Fitters lift a chain guard off a crane trolley by hand, and this part fixes its lower end to the deck. The guard's edge band, 3 mm thick and 75 mm wide, stands upright; its outer face is the datum. Below lies a pad 15 mm thick and 90 mm wide, reaching from 7.5 mm behind that face to 117.5 mm in front. It has M12 threads 45 and 85 mm in front, on the band's centre line, for screws 20 mm long. The guard half weighs up to 23 kg and is also held at its top. A person may push it with 500 N, about half of which arrives here. The trolley shakes as it travels. Forty are needed a year.

The load is only about 250 N, so handling and screws set the sizes. The foot is a flat S355 plate, 110 × 75 × 8 mm, laser cut with both holes and welded to the foot of the band.

It is as wide as the band, so nothing sticks out at the sides, and it ends 7.5 mm inside the pad. At 8 mm it is thick enough to stay flat when welded to a 3 mm strip, and it leaves 12 mm of a 20 mm screw in the pad, one full diameter.

The holes are 13.5 mm, so a guard set down by hand still finds its threads. The nearer one stands 45 mm from the band, which leaves room for a socket beside the weld.

The part in build123d (millimetres):

```python
"""Chain guard foot. The origin is the middle of its underside; the band's outer face is at x = -55, and x points away from the band."""

from build123d import *

CLEAR = {3: 3.2, 4: 4.5, 8: 9, 10: 11, 12: 13.5, 16: 17.5, 20: 22, 24: 28}
CHAIN_GUARD_W = 75
GUARD_FOOT_L = 110
GUARD_FOOT_BOLTS = [(x, 0) for x in (-10, 30)]
LUG_T = 8


def holes(points, d):
    with Locations(*points):
        Circle(d / 2, mode=Mode.SUBTRACT)


length = GUARD_FOOT_L
width = CHAIN_GUARD_W
t = LUG_T
points = GUARD_FOOT_BOLTS
d = CLEAR[12]

with BuildPart() as bar:
    with BuildSketch():
        Rectangle(length, width)
        if points:
            holes(points, d)
    extrude(amount=t)

result = bar.part
```
